- **Job:** the frame of a pendant compass. It holds a stack of glass and rings, and is the visible outside.
- **Stack, from its mid-plane:** two glass discs, 16.2 mm in diameter, with inner faces at ±1.0 mm and outer flats at ±2.5 mm. Outside a 12.6 mm flat, each outer face slopes down 0.22 mm per mm of radius. The discs' edges are broken 0.1 mm. Rings of 16.1 mm diameter fill the space between them.
- The discs carry a pivot and must line up within about 0.05 mm.
- Dial marks reach 13.4 mm across and must show.
- The stack goes in from the front and is then shut in for good.
- A hanger with a round foot, 3.2 mm across, joins the outside at mid-height.
- **Load:** 100 N from a thumb on either glass.
- **Room:** 20 mm across, 6 mm thick.
- Worn on the skin, rose-gold in colour, non-magnetic; 1,200 a year.

The rim must centre two discs, hold them against 100 N and still let them in. I turn it from C260 brass tube, which is ductile and non-magnetic, polish it and plate it with rose gold, with no nickel beneath. The rear lip is turned solid. The front one starts as an upright collar and is burnished over the glass.

The bore is 16.23 mm, so each disc can stray only 0.015 mm from the middle. Both lips follow the glass's slope and end at a 15.4 mm window. They overlap the discs by 0.4 mm, of which 0.3 mm bears beyond the broken edge.

A lip is 0.40 mm thick at its root, and the wall that carries it 0.34 mm. A load of 100 N round a 15.8 mm circle is 2.0 N/mm; on a 0.4 mm lever that bends the wall to about 42 MPa.

Outside, the band bulges on a 4 mm radius to 18 mm. The wall is 0.89 mm at mid-height and 0.34 mm at the band's edges. The band is 4.05 mm high, enough for the hanger's foot. The lips finish level with the glass, 5.0 mm overall.

The part in FreeCAD (millimetres):

```python
"""Rim. front: the collar that stands in place of the front lip until it is burnished down."""

import FreeCAD as App
import Part
from FreeCAD import Vector
from math import sqrt

GLASS_D, GLASS_T = 16.2, 1.5
TABLE_D = 12.6  # the flat inside the bevel
BEVEL_SLOPE = 0.22
DIAL_T = 0.3  # thick enough to be engraved
SPACER_H = 1.7
GAP = DIAL_T + SPACER_H  # between the crystals
CASE_D = 18
CASE_H = GAP + 2 * GLASS_T
MID = CASE_H / 2
WINDOW_D = 15.4
LIP_D, LIP_OUTER_R, LIP_INNER_R = 16.9, 0.3, 0.2
SEAT_D = GLASS_D + 0.03  # keeps the two crystals in line
BAND_R = 4  # of the bulge between the lips
BAND_H = 2 * sqrt(BAND_R**2 - (BAND_R - (CASE_D - LIP_D) / 2) ** 2)


def bevel_z(d):
    """Height of a crystal's bevel at diameter d, from the middle of the case."""
    return MID - BEVEL_SLOPE * (d - TABLE_D) / 2


def make_band():
    """The bulging outside of the rim, solid."""
    bottom = Vector(LIP_D / 2, 0, -BAND_H / 2)
    top = Vector(LIP_D / 2, 0, BAND_H / 2)
    bulge = Part.Arc(bottom, Vector(CASE_D / 2, 0, 0), top).toShape()
    inside = Part.makePolygon(
        [top, Vector(0, 0, BAND_H / 2), Vector(0, 0, -BAND_H / 2), bottom]
    )
    profile = Part.Face(Part.Wire([bulge] + inside.Edges))
    return profile.revolve(Vector(0, 0, 0), Vector(0, 0, 1), 360)


def make_lip():
    """The front lip, lying on the bevel of its crystal."""
    outer_start = Vector(LIP_D / 2, 0, MID - LIP_OUTER_R)
    outer_end = Vector(LIP_D / 2 - LIP_OUTER_R, 0, MID)
    inner_start = Vector(WINDOW_D / 2 + LIP_INNER_R, 0, MID)
    inner_end = Vector(WINDOW_D / 2, 0, MID - LIP_INNER_R)
    outer_sag = LIP_OUTER_R * (1 - sqrt(0.5))
    inner_sag = LIP_INNER_R * (1 - sqrt(0.5))

    outer = Part.Arc(
        outer_start, Vector(LIP_D / 2 - outer_sag, 0, MID - outer_sag), outer_end
    ).toShape()
    top = Part.LineSegment(outer_end, inner_start).toShape()
    inner = Part.Arc(
        inner_start, Vector(WINDOW_D / 2 + inner_sag, 0, MID - inner_sag), inner_end
    ).toShape()
    underside = Part.makePolygon(
        [
            inner_end,
            Vector(WINDOW_D / 2, 0, bevel_z(WINDOW_D)),
            Vector(SEAT_D / 2, 0, bevel_z(SEAT_D)),
            Vector(SEAT_D / 2, 0, BAND_H / 2),
            Vector(LIP_D / 2, 0, BAND_H / 2),
            outer_start,
        ]
    )
    profile = Part.Face(Part.Wire([outer, top, inner] + underside.Edges))
    return profile.revolve(Vector(0, 0, 0), Vector(0, 0, 1), 360)


front = None

band, lip = make_band(), make_lip()
seat = Part.makeCylinder(SEAT_D / 2, CASE_H, Vector(0, 0, -MID))
rim = (
    band.cut(seat)
    .fuse(lip.rotated(Vector(0, 0, 0), Vector(1, 0, 0), 180))
    .fuse(front or lip)
)

result = rim
Part.show(result)
```
